- Magnetic core of a spindle motor: 14.5 kW, 14.7 N m, three phases, four poles, up to 867 Hz.
- Rotor inside it: 75.2 mm across, active length 125 mm, 28 bars.
- Cooling sleeve round it: aluminium, 120 mm bore, 126 mm deep from the front to a shoulder of 117 mm bore. The core is to sit tight at running temperature.
- Key: a 4 mm pin through the sleeve, 5 mm from the core's front end, at 55° from the x axis, reaching in to 58 mm radius.
- Winding: enamelled wire laid in through the slot mouths, with a 0.25 mm liner in each slot.
- Impregnated with resin after winding.
- Yearly need: 300.

At 867 Hz eddy losses rule, and they grow with the square of sheet thickness. I use 0.2 mm sheet; 0.35 mm would triple them. A core takes 125/0.2 = 625 sheets, 187,500 a year, which calls for a stamping tool. The stack is bonded and ground outside.

Thirty-six slots give three per pole and phase. The teeth are parallel, 2.7 mm wide, and the slots end at 50.5 mm radius. Nine teeth a pole carry flux that needs 9 × 2.7 × (2/π)/2 = 7.7 mm of yoke; there are 9.5. The 2 mm mouths let the wire in.

A 76 mm bore leaves a 0.4 mm air gap. The outside is 120.08 mm for a shrink fit, and a 4.3 mm groove takes the pin. At 55° the groove lies behind a tooth. It is cut to 57.8 mm radius and leaves 57.8 − 50.5 = 7.3 mm of yoke, 0.4 short of the 7.7, so the flux there is some 6% denser than in the teeth, but only for the 4.3 mm of the groove's width.

The model, in build123d:

```python
"""Stator core."""

from math import radians, tan
from build123d import *

STATOR_D = 120
STATOR_BORE = 76
CORE_L = 125
STATOR_SHRINK = 0.08
SLOTS = 36
SLOT_IN = 39
SLOT_OUT = 50.5
SLOT_MOUTH = 2
TOOTH = 2.7
KEY_TURN = 55
PIN_D = 4


def slot_corners(inset=0):
    """A stator slot between parallel teeth, made smaller all round by inset."""
    side = [(r, r * tan(radians(180 / SLOTS)) - TOOTH / 2 - inset) for r in (SLOT_IN + inset, SLOT_OUT - inset)]
    return [(r, -w) for r, w in side] + side[::-1]


stock = 0

with BuildPart() as core:
    with BuildSketch():
        Circle((STATOR_D + STATOR_SHRINK) / 2 + stock)
        Circle(STATOR_BORE / 2, mode=Mode.SUBTRACT)
        with PolarLocations(0, SLOTS):
            Polygon(*slot_corners(), align=None, mode=Mode.SUBTRACT)
        with PolarLocations(STATOR_BORE / 2, SLOTS):
            Rectangle(4, SLOT_MOUTH, mode=Mode.SUBTRACT)
        with PolarLocations(STATOR_D / 2, 1, KEY_TURN):
            Rectangle(4.4, PIN_D + 0.3, mode=Mode.SUBTRACT)
    extrude(amount=CORE_L)

result = core.part
```
